Six small circuit units, about 0.35 kg in all, ride in the nose of a tracked machine. They are to be fitted on one carrier at the bench, then lowered into the hull.

From the carrier's middle, x across, y aft:
- Rubber feet with M4 threads at (±170, ±62).
- Controller, M3: x = -155, -80, -5; y = ±50.
- Computer, M2.5: x = 16, 74; y = -61.5, -12.5.
- Radio, M3: x = 115, 155; y = -59, 5.
- Converters, M3: x = 18, 78, 92, 152; y = 45.
- Tilt sensor, M3: x = 20, 40; y = 10.
- The units need air and solder room beneath.
- The hatch opening is 368 wide. A bulkhead's flange stands at y = 88.
- Dry inside, with constant shaking.
- 20 a year.

The opening decides the width: 360 mm passes 368 with 4 mm to spare on each side, and still reaches the rubber feet. Front to back, 160 mm covers all the units and stays 8 mm clear of the bulkhead's flange.

With so little mass, 2 mm aluminium 5052 is enough, if it doesn't drum. The front and rear edges are folded up by 15 mm, which stiffens the long span between the feet. The short sides stay flat.

Every unit stands on pressed-in pillars, for which the laser cuts twenty 4.2 mm holes: four for M2.5 pillars and sixteen for M3. The pillars give the room beneath the boards. The holes for the feet are 5 mm, loose enough to take up small errors between four feet and four screws. Inside a dry hull the sheet needs no coat.

The part in build123d (millimetres):

```python
"""Electronics tray, about the middle of its underside.

The places of feet and units below are counted from the hull's middle, 335 mm aft of the tray's, and are shifted back before the holes are cut.
"""

from build123d import *

CLEAR = {2.5: 2.9, 3: 3.4, 4: 4.5, 5: 5.5, 6: 6.6, 8: 9, 10: 11}  # clearance holes, ISO 273 medium
THIN, THIN_BEND = 2, 2  # the sheet's thickness, and the radius inside its bends
TRAY_Y = -335
TRAY_SIZE = (360, 160)
TRAY_FLANGE = 15
TRAY_MOUNTS = [(x, TRAY_Y + y) for x in (-170, 170) for y in (-62, 62)]
STANDOFF_D = 4.2
BOARD_AT = (-80, TRAY_Y)
BOARD_HOLES = [(x, y) for x in (-75, 0, 75) for y in (-50, 50)]
COMPUTER_AT, COMPUTER_HOLES = (55, -372), [(x, y) for x in (-39, 19) for y in (-24.5, 24.5)]  # 58 x 49, for M2.5
RADIO_AT, RADIO_HOLES = (135, -362), [(x, y) for x in (-20, 20) for y in (-32, 32)]
CONVERTERS_AT, CONVERTER_HOLES = [(48, -290), (122, -290)], [(-30, 0), (30, 0)]
SENSOR_AT, SENSOR_HOLES = (30, -325), [(-10, 0), (10, 0)]
MODULES = [(BOARD_AT, BOARD_HOLES), (COMPUTER_AT, COMPUTER_HOLES), (RADIO_AT, RADIO_HOLES), (SENSOR_AT, SENSOR_HOLES), *[(spot, CONVERTER_HOLES) for spot in CONVERTERS_AT]]
STANDOFFS = {d: [(x + dx, y + dy) for (x, y), holes in MODULES for dx, dy in holes if (holes is COMPUTER_HOLES) == (d < 3)] for d in (2.5, 3)}


def shifted(points, by):
    return [(x + by[0], y + by[1]) for x, y in points]


def folded(path, thick, radius):
    """Section of a bent sheet: one face follows the path, and the metal lies to its left."""
    near = [Vector(p) for p in path]
    ways = [(b - a).normalized() for a, b in zip(near, near[1:])]
    lefts = [Vector(-w.Y, w.X) for w in ways]
    far = [p + (m + n) * (thick / (1 + m.dot(n))) for p, m, n in zip(near, lefts[:1] + lefts, lefts + lefts[-1:])]
    with BuildSketch(mode=Mode.PRIVATE) as section:
        Polygon(*[(p.X, p.Y) for p in near + far[::-1]], align=None)
        for k in range(1, len(near) - 1):
            to_left = ways[k - 1].cross(ways[k]).Z > 0
            fillet(section.vertices().sort_by_distance(near[k])[0], radius + thick * to_left)
            fillet(section.vertices().sort_by_distance(far[k])[0], radius + thick * (not to_left))
    return section.sketch


def across(x):
    """The plane square to the x axis at x; its own axes are y and z."""
    return Plane.YZ.offset(x)


half = TRAY_SIZE[1] / 2
with BuildPart() as tray:
    extrude(across(0) * folded([(-half, TRAY_FLANGE), (-half, 0), (half, 0), (half, TRAY_FLANGE)], THIN, THIN_BEND), amount=TRAY_SIZE[0] / 2, both=True)
    with Locations(shifted(TRAY_MOUNTS, (0, -TRAY_Y))):
        Hole(CLEAR[4] / 2 + 0.25)
    with Locations(shifted(STANDOFFS[2.5] + STANDOFFS[3], (0, -TRAY_Y))):
        Hole(STANDOFF_D / 2)

result = tray.part
```
